- A sheet-steel hood covers a robot's battery board. This piece presses the hood's foam gasket onto the flat plate below and becomes one with the hood.
- Datum: the inside of the hood's front wall, its centre line, and the plate's top.
- Inside, the hood measures 90 front to back and 257 across.
- The foam is 3 thick when free and must be held at 2. Its outer edge lies 2.5 inside the hood's walls.
- The hood is lowered over its contents, which lie between 11.5 and 73.5 from the front wall, and from 98 on one side of the centre line to 103 on the other.
- The joint between hood and this piece must be tight against conductive grinding dust.
- The hood comes off for each battery change.
- Quantity: 300 a year.

The hood's thin edge would cut into foam, so the gasket needs a flat face inside the hood. A plain frame gives it: 90 × 257 mm outside, to fit the hood's walls, and 2 mm thick. It is of the same kind of steel as the hood, so it can be welded in all round, which makes the joint tight. Both are powder coated after welding.

Its underside lies 2 mm above the plate, which sets the foam's squeeze from 3 mm. The window is 70 × 236 mm with 4 mm corners. That leaves a border of 9.5 mm at the front and 10.5 mm on the other sides. Its outer 2.5 mm are kept for the weld, so the foam bears on 7 mm at the front and 8 mm elsewhere. The contents pass with at least 2 mm to spare. It is laser-cut in one piece; a frame of four strips would add four joints to seal.

The part in build123d (millimetres):

```python
"""Hood frame.

X runs to the rear and Z up. The inside of the hood's front wall lies at x = 268.5, the centre line at y = 0 and the plate's top at z = 295.
"""

from build123d import *

HERE = Location()
FOAM = (3, 2)


def both(size, about=0):
    return about - size, about + size


def rounded(*corners):
    """A face through corners (x, y) or (x, y, radius)."""
    with BuildSketch() as sketch:
        Polygon(*[c[:2] for c in corners], align=None)
        for x, y, radius in (c for c in corners if len(c) == 3):
            fillet(sketch.vertices().sort_by_distance((x, y, 0))[0], radius)
    return sketch.sketch


def panel(xs, ys, radius=0):
    """A rectangle between two x and two y."""
    (x0, x1), (y0, y1) = sorted(xs), sorted(ys)
    return rounded(*[(*c, radius) if radius else c for c in ((x0, y0), (x1, y0), (x1, y1), (x0, y1))])


def prism(sketch, z0, z1, frame=HERE, mode=Mode.ADD):
    """Extrudes a sketch between two heights of a frame."""
    extrude(frame * Pos(0, 0, min(z0, z1)) * sketch, abs(z1 - z0), mode=mode)


BOX_X, BOX_Y, BOX_TOP, BOX_T = (222, 360), 130, 275, 2
BRIDGE_T = 20
HOOD_X = 267
HOOD_T = 1.5
BRIDGE_TOP = BOX_TOP + BRIDGE_T
HOOD_WINDOW = ((278, 348), both(118), 4)


def inside_hood(inset, radius):
    return panel((HOOD_X + inset, BOX_X[1] - inset), both(BOX_Y - inset), radius)


faces = BRIDGE_TOP + FOAM[1], BRIDGE_TOP + FOAM[1] + BOX_T
with BuildPart() as frame:
    prism(inside_hood(HOOD_T, 0.5), *faces)
    prism(panel(*HOOD_WINDOW), *faces, mode=Mode.SUBTRACT)

result = frame.part
```
